- Purpose: keep stray light inside a robot's head off the camera, which looks out through a smoked acrylic visor.
- The visor is a closed band 60 mm high. Its inside measures 233 wide by 172 deep, with corners of radius 72. Its own joint lies at the middle of the back.
- The visor's upper and lower edges sit in the head's rims, and the lower one is cemented there.
- Camera openings, on a line 30 mm above the visor's lower edge, measured from the middle of the front: 28 mm diameter at 68 left and 68 right, 14 mm at 33 left, and a microphone of 2.5 mm at the middle. All must stay uncovered.
- 300 a year; no load; indoors.

Nothing loads this part, so it can be a thin opaque film that follows the visor's inside. I take black ABS, 0.5 mm thick. Bent to a radius of 72 it strains by only 0.25 / 72 = 0.35%, so it is cut flat and rolled in cold. It is then cemented to the visor.

The strip is 58 mm high and stops 1 mm short of each visor edge, clear of the rims and their cement.

One window of 170 × 40 with round ends serves all four openings. It leaves 3 mm beyond the outer lenses, and is simpler to line up than four holes.

The strip's ends meet at the front, with a gap of 0.2. There the window takes away most of the joint, and only 9 mm remain above and below it. In the flat strip the window becomes two open notches at the ends. At the back the film runs unbroken over the visor's own joint and keeps light out there.

The model, in build123d:

```python
"""Visor liner."""

import math
from build123d import *

VISOR = (118.5, 88, 74)
VISOR_T = 2
VISOR_Z = (1603, 1663)
VISOR_H, LINER, LINER_WINDOW = VISOR_Z[1] - VISOR_Z[0], (0.5, 1), (170, 40)  # the liner's thickness and its margin; its window round the lenses
LENS_Z = 1633
VISOR_SEAM = 0.2
ADD = Mode.ADD
CUT = Mode.SUBTRACT
FAR = 400  # clear of any piece


def point(axis, level, u=0, v=0):
    """A point at a level along an axis; u and v are the other two coordinates, in their order."""
    return Vector({"X": (level, u, v), "Y": (u, level, v), "Z": (u, v, level)}[axis[-1]])


def joined(arcs):
    """A face from a ring of corners, each a point or the three points of an arc."""
    edges = []
    for here, after in zip(arcs, arcs[1:] + arcs[:1]):
        if len(here) == 3:
            edges.append(Edge.make_three_point_arc(*here))
        if (after[0] - here[-1]).length > 1e-6:
            edges.append(Edge.make_line(here[-1], after[0]))
    face = Face(Wire(edges))
    return face if face.normal_at().Z > 0 else -face


def outline(corners):
    """A sketch through corners (u, v), rounded where a radius follows."""
    arcs = []
    for k, c in enumerate(corners):
        p = Vector(c[:2])
        if len(c) == 2:
            arcs.append([p])
            continue
        a, b = ((Vector(n[:2]) - p).normalized() for n in (corners[k - 1], corners[(k + 1) % len(corners)]))
        half = math.acos(a.dot(b)) / 2
        arcs.append([p + a * (c[2] / math.tan(half)), p + (a + b).normalized() * (c[2] / math.sin(half) - c[2]), p + b * (c[2] / math.tan(half))])
    return joined(arcs)


def belt(circles):
    """A sketch that runs anticlockwise round circles (u, v, radius); a negative radius is hollow."""
    sides = [math.atan2(b[1] - a[1], b[0] - a[0]) - math.acos((a[2] - b[2]) / math.dist(a[:2], b[:2])) for a, b in zip(circles, [*circles[1:], circles[0]])]
    arcs = []
    for k, (u, v, r) in enumerate(circles):
        start = sides[k - 1]
        sweep = (sides[k] - start) % math.tau - (math.tau if r < 0 else 0)
        arcs.append([Vector(u + r * math.cos(start + sweep * t), v + r * math.sin(start + sweep * t)) for t in ((0, 0.5, 1) if r else (0,))])
    return joined(arcs)


def patch(u0, u1, v0, v1, r=0):
    return outline([(u, v, r) if r else (u, v) for u, v in ((u0, v0), (u1, v0), (u1, v1), (u0, v1))])


def pad(axis, start, end, *sketches, taper=0, mode=ADD):
    """Extrudes sketches along an axis, from one level to another; with a taper they narrow toward the end."""
    plane = {"X": Plane.YZ.offset(start), "Y": Plane.XZ.offset(-start), "Z": Plane.XY.offset(start)}[axis]
    extrude([plane * s for s in sketches], amount=abs(end - start), dir=point(axis, end - start).normalized(), taper=taper, mode=mode)


def visor_outline(more):
    w, d, r = VISOR
    return patch(-w - more, w + more, -d - more, d + more, r + more)


def visor_band(inset, t, low, high, seam):
    """A strip rolled to the visor's outline; its ends meet behind (seam 1) or in front (-1)."""
    pad("Z", low, high, *(visor_outline(-inset) - visor_outline(-inset - t)).faces())
    pad("Y", 0, seam * FAR, patch(-VISOR_SEAM / 2, VISOR_SEAM / 2, -FAR, FAR), mode=CUT)


(t, margin), (width, height) = LINER, LINER_WINDOW
with BuildPart() as liner:
    visor_band(VISOR_T, t, margin, VISOR_H - margin, -1)
    pad("Y", -FAR, 0, belt([(s * (width - height) / 2, LENS_Z - VISOR_Z[0], height / 2) for s in (1, -1)]), mode=CUT)

result = liner.part
```
